The right leg of a 45 g robot hangs on this block and turns with it. Datum: the yaw motor's lower gearbox face, on its upright axis.

- Motor: 6.0 mm round case, bare for 4.1 mm above the datum, inside an 8.3 mm frame bore. Its plastic shaft must carry torque only.
- Clutch ring on the shaft: 3.4 mm outside, 0.75 to 3.55 mm below, with a 1.0 mm slit.
- Frame screw, M1.2: from the outer side, 1.8 mm up, its tip 3.25 mm from the axis. It must hold the leg on.
- Frame floor: 0.15 mm below the datum, outside the bore. The bore's roof, 4.1 mm above the datum, rests on the block and puts the robot's weight on it.
- Two thigh links, 3.2 mm wide, on 1.0 mm pins 6.0 mm apart fore and aft. Their middle is 3.0 mm down and 1.0 mm outward; the pins rise 15° outward.
- Magnet, 1 × 4 mm, lying across: 5.3 mm behind the axis, 0.9 mm down.
- Link-angle sensor, 2.0 × 1.4 mm: 2.1 mm below the front pin, outer side.

Yaw: −10 to 35°. Tilting moment 34 mN·m; clutch slips at up to 30 mN·m. 20 a year.

Since the shaft may not take the tilt, the block ends in a cup that runs on the motor's case. Its bore is 6.06 mm and bears over about 4 mm, so 34 mN·m puts roughly 9 N on either end. The cup is 7.8 mm outside, which leaves a 0.87 mm wall and 0.25 mm to the frame.

The block is printed in resin. Printing alone does not hold 0.06 mm of play, so the bore is printed with 0.25 mm of stock and milled. The pin holes are drilled from solid in a jig.

A slot 1.7 mm high takes the frame's screw. It spans the 45° of yaw plus 16° at each end. The screw's own half-width uses about 10° of that, so it ends a slip soon after the range does.

Below the cup, a 3.5 mm pocket holds the clutch ring, with a 0.9 mm key in its slit. Two cheeks, 0.75 mm thick and 3.5 mm apart, give each thigh link 0.15 mm a side. A ledge carries the magnet, and a window in the outer cheek the sensor.

The part in build123d (millimetres):

```python
"""Hip block right, drawn as the left one and mirrored at the end.

Origin midway between the two thigh pins, x along them, so it is tilted 15 degrees; the front is toward -y.
What is placed by UPRIGHT stands on the yaw axis, with z from the ground: the brief's datum is at z = YAW_FACE there.
"""

import functools
import math
from build123d import *

ADD, CUT = Mode.ADD, Mode.SUBTRACT
LEFT = 1
WALL = 0.6
SLIP = 0.05
RESIN_PLAY = 0.25
LEAD_IN = 0.2
PIN, THICK_PIN, DOWEL, GLUE_GAP = 1.0, 1.5, 0.8, 0.05
DOWEL_LONG = 2.0
SCREW = 1.2
SHAFT_D = 2.0
SHAFT_HOLE = 2.05
DRIVE_HUB_D, DRIVE_HUB_LONG, DRIVE_HUB_FROM = 2.7, 2.8, 0.75  # from the gearbox face
DRIVE_HUB_TO = DRIVE_HUB_FROM + DRIVE_HUB_LONG
CLUTCH_POCKET = 3.5
CLUTCH_KEY = 0.9
CUP_D = 7.8
CUP_BORE = 6.06
CUP_STOCK = 0.25
KEEPER_SPARE = 16
KEEPER_SLOT = SCREW + 2 * RESIN_PLAY
MAGNET_D = 1.0
YAW_MAGNET_LONG = 4.0
MAGNET_IN = 0.2
HALL = (2.0, 1.4, 0.6)
HALL_PLAY = 0.06
SPUR_MODULE = 0.3
GEAR_TEETH = 26
PINION_TEETH = 18
SPUR_CENTRES = SPUR_MODULE * (GEAR_TEETH + PINION_TEETH) / 2
WORM_MODULE = 0.4
WHEEL_TEETH = 15
WHEEL_R = WORM_MODULE * WHEEL_TEETH / 2
COLLAR_LONG = 0.17
SHIM, END_FLOAT = 0.2, 0.06  # each worm has a steel shim at either end, picked from 0.05 to 0.35 in a dry fit to leave this float
HIP_WORM_R = 1.6
HIP_WORM_LONG = 2.6
JOURNAL_D = 1.2
WHEEL_PIN_R = 1.65
ELBOW_WORM_R = 2.0
ELBOW_WORM_LONG = 4.0
YAW_RANGE = (-10, 35)
THIGH_LEAN = 4.5
YAW_FACE = 31.1
YAW_CUP_TOP = 35.2
YAW_KEEPER_Z = 32.9
YAW_SENSE_R = 5.5
KNEE_AT, LEG_CANT = (4.4, 4.0, 15.5), 15
KNEE_X = (3.0, 3.8)
SHIN_LONG = 8.3
SHIN_Y = 3.5
SHIN_X = (1.25, 2.85)
SHIN_LOW_X = 2.25
THIGH_LONG, THIGH_Y, THIGH_Z, THIGH_HUB, THIGH_X = 8.5, (-6.3, -0.3), HIP_WORM_R + WHEEL_R, 1.15, 1.6
CLEVIS_X = (1.75, 2.5)
SENSE_R = 2.1
CASE_Y = (-9.6, -7.9)
COVER_Y = -10.3
HUB_ANGLE = -13
HUB = (SPUR_CENTRES * math.cos(math.radians(HUB_ANGLE)), SPUR_CENTRES * math.sin(math.radians(HUB_ANGLE)))
COVER_DOWELS = [(3.1, 2.65), (-1.0, -4.1)]
DOWEL_IN_COVER = 0.75
HIP_FACE = -11.6
BEARER_Y = THIGH_Y[1] + HIP_WORM_LONG / 2 + COLLAR_LONG + SHIM + END_FLOAT / 2
ANKLE_X = (2.4, 3.2)
ANKLE_KEEL_Y = 4.4
ROLL_DROP = 3.2
ROLL_Z = KNEE_AT[2] - (SHIN_LONG + ROLL_DROP) * math.cos(math.radians(LEG_CANT))
FRONT_LUG = (-6.0, -ANKLE_KEEL_Y)
REAR_LUG = (ANKLE_KEEL_Y + RESIN_PLAY, 6.0)
PLUNGER_D = 3.0
PLUNGER_LONG = 4.0
PLUNGER_COLLAR = (3.6, 0.6)
DETENT_R, DETENT_ANGLE, DETENT_D, DETENT_Y, DETENT_GAP = 4.0, 27, 1.8, (3.9, 5.1), 0.2
PLUNGER_AT = (DETENT_R * math.cos(math.radians(DETENT_ANGLE)), ROLL_Z + DETENT_R * math.sin(math.radians(DETENT_ANGLE)))
DETENT_AT = (DETENT_R * math.cos(math.radians(DETENT_ANGLE - LEG_CANT)), DETENT_R * math.sin(math.radians(DETENT_ANGLE - LEG_CANT)) - ROLL_DROP)
PLUNGER_Y = DETENT_Y[1] + DETENT_GAP
PLUNGER_BOSS_Y = (PLUNGER_Y + PLUNGER_COLLAR[1], PLUNGER_Y + PLUNGER_LONG)
HIP_TOP = (30.0, 30.7)
SPREAD_X = 30.0
TONGUE_Y = (-0.8, 1.2)
SPREAD_SHOULDER = (2.0, 6.0)
SPREAD_NUT_Y = TONGUE_Y[1] + 1.0
ARM_MOTOR = (6.6, 2.5)
ELBOW_Y = ARM_MOTOR[1] - ELBOW_WORM_R - WHEEL_R
ELBOW_Z = -10.0
WHEEL_Z = 3.0
CRANK_R = 2.8
CRANK_MID = 35
AXLE_X = (2.0, 10.5)
WORM_ROOM = ELBOW_WORM_LONG / 2 + COLLAR_LONG + SHIM + END_FLOAT / 2
WORM_ROOF = WHEEL_Z + WORM_ROOM + 2 * WALL
CRANK_X = (2.85, 3.65, 9.65)
FOREARM_OFF = -1.9
FOREARM_X = (3.7, 4.7)
ELBOW_BOSS = 5.0
DRILL_POINT = 0.3
HIP_Y = (THIGH_Y[1] - THIGH_Y[0]) / 2
CRANK_PIN = (-CRANK_R * math.cos(math.radians(CRANK_MID)), -CRANK_R * math.sin(math.radians(CRANK_MID)))
LINK_BOSS, ELBOW_LUG_X = CRANK_X[1] - FOREARM_OFF, tuple(FOREARM_OFF + way * (FOREARM_X[0] - RESIN_PLAY) for way in (-1, 1))
DRILLED = {
    "hip_block": [("x", (y, 0), (-CLEVIS_X[1], CLEVIS_X[1]), PIN) for y in (-HIP_Y, HIP_Y)],
    "thigh": [("x", (0, z), (-THIGH_X, THIGH_X), PIN) for z in (0, WHEEL_PIN_R, THIGH_LONG)],
    "thigh_stay": [("x", (0, z), (-THIGH_X, THIGH_X), PIN) for z in (0, THIGH_LONG)],
    "knee_block": [*(("x", (y, THIGH_Z), (-CLEVIS_X[1], CLEVIS_X[1]), PIN) for y in THIGH_Y),
                   ("x", (-SHIN_Y, 0), (-KNEE_X[1], -KNEE_X[0]), THICK_PIN), ("x", (SHIN_Y, 0), (-KNEE_X[1], KNEE_X[1]), THICK_PIN),
                   ("y", (0, 0), (BEARER_Y, SHIN_Y - THICK_PIN / 2 + 0.1), JOURNAL_D),
                   *(("y", place, (CASE_Y[0], CASE_Y[0] + DOWEL_LONG - DOWEL_IN_COVER + GLUE_GAP), DOWEL) for place in COVER_DOWELS)],
    "gear_cover": [("y", (0, 0), (CASE_Y[0], COVER_Y - 0.05), JOURNAL_D), ("y", HUB, (CASE_Y[0], HIP_FACE), SHAFT_HOLE),
                   *(("y", place, (CASE_Y[0], CASE_Y[0] - DOWEL_IN_COVER - GLUE_GAP), DOWEL) for place in COVER_DOWELS)],
    "shin": [("x", (0, 0), (-SHIN_X[1], -SHIN_X[0]), THICK_PIN), ("x", (0, -SHIN_LONG), (-SHIN_LOW_X, SHIN_LOW_X), THICK_PIN)],
    "shin_stay": [("x", (0, 0), (-SHIN_X[1], SHIN_X[1]), THICK_PIN), ("x", (0, -SHIN_LONG), (-SHIN_LOW_X, SHIN_LOW_X), THICK_PIN)],
    "ankle_block": [*(("x", (y, 0), (-ANKLE_X[1], ANKLE_X[1]), THICK_PIN) for y in (-SHIN_Y, SHIN_Y)),
                    *(("y", (0, -ROLL_DROP), (way * ANKLE_KEEL_Y, way * 1.4), PIN) for way in (-1, 1)), ("y", DETENT_AT, (DETENT_Y[1], DETENT_Y[1] - 0.01), DETENT_D)],
    "foot": [("y", (0, ROLL_Z), FRONT_LUG, PIN), ("y", (0, ROLL_Z), REAR_LUG[::-1], PIN), ("y", PLUNGER_AT, PLUNGER_BOSS_Y[::-1], PLUNGER_D + GLUE_GAP)],
    "shoulder_link": [("y", (SPREAD_X, 0), TONGUE_Y, SPREAD_SHOULDER[0] + 0.05)],
    "upper_arm": [("x", (ELBOW_Y, WHEEL_Z), AXLE_X[::-1], PIN), ("x", (ELBOW_Y, ELBOW_Z), ELBOW_LUG_X, PIN),
                  ("z", ARM_MOTOR, (WORM_ROOF, 0), SHAFT_HOLE), ("y", (0, 0), (TONGUE_Y[1], SPREAD_NUT_Y), SPREAD_SHOULDER[0] + 0.05)],
    "forearm": [("x", place, (way * face, way * FOREARM_X[0]), PIN) for way in (-1, 1) for place, face in (((0, 0), ELBOW_BOSS), (CRANK_PIN, LINK_BOSS))],
}
PLANES = {"x": Plane.YZ, "y": Plane.XZ, "z": Plane.XY}
WAYS = {"x": Vector(1, 0, 0), "y": Vector(0, 1, 0), "z": Vector(0, 0, 1)}


def span(half):
    return (-half, half)


def polar(r, angle, centre=(0, 0)):
    return (centre[0] + r * math.cos(math.radians(angle)), centre[1] + r * math.sin(math.radians(angle)))


def outline(points, inset=0.0):
    """A polygon; a third number at a corner rounds it."""
    with BuildSketch() as sketch:
        Polygon(*[p[:2] for p in points], align=None)
        for u, v, r in (p for p in points if len(p) > 2):
            fillet(sketch.vertices().sort_by_distance((u, v, 0))[0], r)
        if inset:
            offset(amount=-inset, kind=Kind.INTERSECTION)
    return sketch.sketch


def clutch_pocket(toward=90):
    """The room of a clutch ring, with the key that stands in its slit at that angle."""
    with BuildSketch() as sketch:
        Circle(CLUTCH_POCKET / 2)
        with Locations(polar(DRIVE_HUB_D / 2 + 0.1, toward)):
            Rectangle(1, CLUTCH_KEY, rotation=toward, align=(Align.MIN, Align.CENTER), mode=CUT)
    return sketch.sketch


def keeper_slot(angles):
    """The sector that a keeper screw sweeps in its cup."""
    first, last = min(angles) - KEEPER_SPARE, max(angles) + KEEPER_SPARE
    with BuildSketch() as sketch:
        with BuildLine():
            arc = CenterArc((0, 0), CUP_D, first, last - first)
            Polyline(arc @ 1, (0, 0), arc @ 0)
        make_face()
    return sketch.sketch


def laid(axis, level, sketch, frame=Location()):
    return frame * Pos(WAYS[axis] * level) * PLANES[axis].location * sketch


def plate(axis, ends, sketch, mode=ADD, frame=Location()):
    """Extrudes a sketch, drawn in (y, z), (x, z) or (x, y), between two levels on that axis."""
    way = (Rot(*frame.orientation) * Pos(WAYS[axis])).position
    extrude(laid(axis, min(ends), sketch, frame), abs(ends[1] - ends[0]), dir=way, mode=mode)


def block(xs, ys, zs, mode=ADD, frame=Location()):
    with Locations(frame * Pos(sum(xs) / 2, sum(ys) / 2, sum(zs) / 2)):
        Box(abs(xs[1] - xs[0]), abs(ys[1] - ys[0]), abs(zs[1] - zs[0]), mode=mode)


def point(axis, at, level):
    return PLANES[axis].from_local_coords((*at, 0)) + WAYS[axis] * level


def rod(axis, at, ends, d, mode=ADD, end_d=None, frame=Location()):
    """A round boss or hole from ends[0] to ends[1], a cone if end_d is given."""
    long, seat = abs(ends[1] - ends[0]), (Align.CENTER, Align.CENTER, Align.MIN)
    with Locations(frame * Plane(point(axis, at, ends[0]), z_dir=WAYS[axis] * (ends[1] - ends[0])).location):
        if end_d is None:
            Cylinder(d / 2, long, align=seat, mode=mode)
        else:
            Cone(d / 2, end_d / 2, long, align=seat, mode=mode)


def bore(axis, at, ends, d, lead=LEAD_IN, frame=Location()):
    """A hole with a lead-in at ends[0]."""
    rod(axis, at, ends, d, CUT, frame=frame)
    rod(axis, at, (ends[0], ends[0] + math.copysign(lead, ends[1] - ends[0])), d + 2 * lead, CUT, d, frame)


def drill(piece, blank):
    if blank:
        return
    for axis, at, ends, d in DRILLED[piece]:
        if abs(ends[1] - ends[0]) > LEAD_IN:
            bore(axis, at, ends, d, lead=0.1)
        else:
            rod(axis, at, ends, d, CUT)
        rod(axis, at, (ends[1], ends[1] + math.copysign(DRILL_POINT * d, ends[1] - ends[0])), d, CUT, 0)


def cup_bore(axis, ends, blank, frame=Location()):
    """From the mouth to the floor; the blank leaves stock on wall and floor."""
    stock = CUP_STOCK if blank else 0
    bore(axis, (0, 0), (ends[0], ends[1] - math.copysign(stock, ends[1] - ends[0])), CUP_BORE - 2 * stock, lead=0.15 + stock, frame=frame)


def hall_window(axis, at, ends, frame=Location()):
    plate(axis, ends, outline([(at[0] + i * (HALL[0] + HALL_PLAY) / 2, at[1] + j * (HALL[1] + HALL_PLAY) / 2) for i, j in ((-1, -1), (1, -1), (1, 1), (-1, 1))]), CUT, frame)


def magnet_seat(axis, at, ends, frame=Location()):
    rod(axis, at, ends, MAGNET_D + GLUE_GAP, CUT, frame=frame)


def at(side, x=0.0, y=0.0, z=0.0, rx=0.0, ry=0.0, rz=0.0):
    """A place given for the left side, or its mirror image."""
    return Location((side * x, y, z), (rx, side * ry, side * rz))


KNEE_IN_HIP = at(LEFT, *KNEE_AT, ry=-LEG_CANT)
HIP_PIVOTS = (sum(THIGH_Y) / 2 - THIGH_LONG * math.sin(math.radians(THIGH_LEAN)), THIGH_Z + THIGH_LONG * math.cos(math.radians(THIGH_LEAN)))
UPRIGHT = (KNEE_IN_HIP * Pos(0, *HIP_PIVOTS)).inverse()  # the yaw axis and the floor, seen from between the hip pivots
YAW_MAGNET = (YAW_SENSE_R - MAGNET_IN, HIP_TOP[1] - MAGNET_D / 2)


@functools.cache
def make_hip_block_left(blank=False):
    tip, (y, z) = YAW_FACE - DRIVE_HUB_TO, YAW_MAGNET
    with BuildPart() as hip:
        end, low = HIP_Y + THIGH_HUB + 0.1, -SENSE_R - 1.4
        for way in (-1, 1):
            plate("x", (way * CLEVIS_X[0], way * CLEVIS_X[1]), outline([(-end, -THIGH_HUB, 1.1), (end, -THIGH_HUB, 1.1), (end, 3.6), (-end, 3.6)]))
        plate("x", CLEVIS_X, outline([(-HIP_Y - 1.7, low, 0.6), (-HIP_Y + 1.7, low, 0.6), (-HIP_Y + 1.7, 0), (-end, 0.8), (-HIP_Y - 1.7, 0)]))  # tab for the sensor
        block(span(8), span(8), (HIP_TOP[0] + 0.3, 35), CUT, UPRIGHT)
        plate("z", HIP_TOP, outline([(-2.3, -4.6, 0.6), (3.4, -4.6, 0.6), (3.4, 4.6), (2.7, y + 1.2, 0.8), (-2.7, y + 1.2, 0.8), (-2.7, -1.5)]), frame=UPRIGHT)
        block(span(2.1), (y, y + 1.2), (z - 1.1, HIP_TOP[0]), frame=UPRIGHT)  # ledge under the magnet
        block(span(CLUTCH_POCKET / 2 + WALL), span(1.1), (tip, HIP_TOP[0]), frame=UPRIGHT)  # jaws of the clutch ring
        block((SHAFT_D / 2 + 0.1, CLUTCH_POCKET / 2 + WALL), span(1.1), (tip - WALL, tip), frame=UPRIGHT)  # it stops on this ledge and on the inner cheek
        rod("z", (0, 0), (tip, tip - RESIN_PLAY), SHAFT_D + 0.2, CUT, frame=UPRIGHT)
        rod("z", (0, 0), (HIP_TOP[0], YAW_CUP_TOP), CUP_D, frame=UPRIGHT)
        cup_bore("z", (YAW_CUP_TOP, YAW_FACE - RESIN_PLAY), blank, UPRIGHT)
        plate("z", span(KEEPER_SLOT / 2), keeper_slot([-end for end in YAW_RANGE]), CUT, UPRIGHT * Pos(0, 0, YAW_KEEPER_Z))
        plate("z", (tip, YAW_FACE), clutch_pocket(0), CUT, UPRIGHT)
        magnet_seat("x", YAW_MAGNET, span(YAW_MAGNET_LONG / 2 + SLIP), UPRIGHT)
        block(span(YAW_MAGNET_LONG / 2 + SLIP), (y - 0.55, y + 0.55), (z + 0.1, HIP_TOP[1]), CUT, UPRIGHT)
        hall_window("x", (-HIP_Y, -SENSE_R), CLEVIS_X)
        drill("hip_block", blank)
    return hip.part


blank = False
piece = make_hip_block_left(blank)

with BuildPart() as twin:
    add(piece)
    mirror(about=Plane.YZ, mode=Mode.REPLACE)

result = twin.part
```
